- Stands upright in a worm reducer's hollow output and carries the pinion that turns a welding table.
- Datum: the top end of the reducer's hollow output, which is 78 mm long with an 18 mm bore and a keyway for a 6 × 6 × 32 mm key.
- Pinion: 42 mm long, 20 mm bore, the same key size; its lower face sits 28.5 mm above the datum. Pitch diameter 72 mm, 20° teeth.
- Between the two, the shaft passes a Ø34 mm hole in fixed plates.
- Both pinion and reducer must be removable with hand tools.
- Torque: 45 N m steady, 1.7 times that for up to 3 s. About 1 turn in 10 s, either way.
- Greased and shielded from spatter.
- 300 a year.

The pinion overhangs, so bending matters more than torque. Its teeth push with 45/0.036 = 1.25 kN, or 1.33 kN with the separating force, 49.5 mm above the reducer. That is 66 N m, and 115 MPa in the 18 mm section at the datum; the short overload makes it 196 MPa. Tempered 42CrMo4 bar carries this in both directions without further hardening.

A Ø28 collar, 28.5 mm long, sets the pinion's height and passes the Ø34 hole with 3 mm all round. The lower keyway stops 8 mm short of the collar, so the most stressed section is left whole.

Each seat is 0.5 mm shorter than its hub. An M6 screw and washer at each end therefore clamp the hub against the collar and not the shaft's own end. Removing these two screws frees both hubs. Both seats are turned 0.02 mm under size, to slide.

The model, in build123d:

```python
"""Pinion shaft, upright along Z. z = 0 is its lower end; the brief's datum, the top of the hollow output, is at z = 77.5, under the collar."""

import math
from types import SimpleNamespace
from build123d import *

PITCH = {3: 0.5, 4: 0.7, 5: 0.8, 6: 1, 8: 1.25, 10: 1.5, 16: 2}
TAP_DRILL = {3: 2.5, 4: 3.3, 5: 4.2, 6: 5, 8: 6.8, 10: 8.5, 16: 14}
KEY_6 = SimpleNamespace(b=6, h=6, length=32, shaft=3.5, hub=2.8)  # DIN 6885 A
LEAD_IN = 0.5
SLIP = 0.02  # off a shaft that slides into its bore
TURN_BOX = SimpleNamespace(centres=40, length=100, below=50, above=71.5, width=71, face=36.5, boss=87, spigot=60, rise=2, circle=75, screw=6, deep=10, screws=4, start=45,
                           hub=78, sleeve=30, bore=18, key=KEY_6, worm=18, journal=24, cap=40, feet=(70, 60), ratio=40)
DECK_TOP = 57
DECK_T = 15
DECK_LOW = DECK_TOP - DECK_T
PINION_W, PINION_BORE, PINION_LOW = 42, 20, 61
SHAFT_COLLAR_D = 28
DRIVE_PLATE_T = 12
TURN_BOX_Z = DECK_LOW - DRIVE_PLATE_T - TURN_BOX.face
SHAFT_SEAT_L = TURN_BOX.hub - 0.5
SHAFT_COLLAR_L = PINION_LOW - TURN_BOX_Z - TURN_BOX.hub / 2
SHAFT_L = SHAFT_SEAT_L + SHAFT_COLLAR_L + PINION_W - 0.5
SHAFT_KEYS = ((TURN_BOX.bore, SHAFT_SEAT_L - 24), (PINION_BORE, SHAFT_L - PINION_W / 2))  # seat, middle of its key
DOWN = (Align.CENTER, Align.CENTER, Align.MAX)


def facing(at, z_dir, x_dir=None):
    return Location(Plane(origin=at, x_dir=x_dir, z_dir=z_dir))


def point_of(d):
    """Length of a 118 degree drill point."""
    return d / 2 / math.tan(math.radians(59))


def pilot_depth(d, depth):
    return depth + 2 * PITCH[d]


def blind_hole(d, depth):
    Cylinder(d / 2, depth, align=DOWN, mode=Mode.SUBTRACT)
    with Locations((0, 0, -depth)):
        Cone(0, d / 2, point_of(d), align=DOWN, mode=Mode.SUBTRACT)


def tapped_hole(d, depth):
    Cylinder(d / 2, depth, align=DOWN, mode=Mode.SUBTRACT)
    blind_hole(TAP_DRILL[d], pilot_depth(d, depth))


def turned(outline, mode=Mode.ADD):
    """Revolves an outline of (radius, z) about Z."""
    with BuildSketch(Plane.XZ) as section:
        Polygon(*outline, align=None)
    revolve(section.sketch, axis=Axis.Z, mode=mode)


def keyway(key, d, at):
    """A closed keyway on the +x side of a shaft along Z."""
    with BuildSketch(Plane.YZ.offset(d / 2 - key.shaft)) as slot:
        with Locations((0, at)):
            SlotOverall(key.length, key.b, rotation=90)
    extrude(slot.sketch, amount=key.h, dir=(1, 0, 0), mode=Mode.SUBTRACT)


SHAFT_TAP = 16


def shaft_outline():
    low, top, collar, c = (TURN_BOX.bore - SLIP) / 2, (PINION_BORE - SLIP) / 2, SHAFT_COLLAR_D / 2, LEAD_IN
    a, b = SHAFT_SEAT_L, SHAFT_SEAT_L + SHAFT_COLLAR_L
    return [(0, 0), (low - c, 0), (low, c), (low, a), (collar - c, a), (collar, a + c), (collar, b - c), (collar - c, b), (top, b), (top, SHAFT_L - c), (top - c, SHAFT_L), (0, SHAFT_L)]


with BuildPart() as shaft:
    turned(shaft_outline())
    for d, at in SHAFT_KEYS:
        keyway(KEY_6, d, at)
    with Locations(facing((0, 0, 0), (0, 0, -1)), Pos(0, 0, SHAFT_L)):
        tapped_hole(6, SHAFT_TAP)

result = shaft.part
```
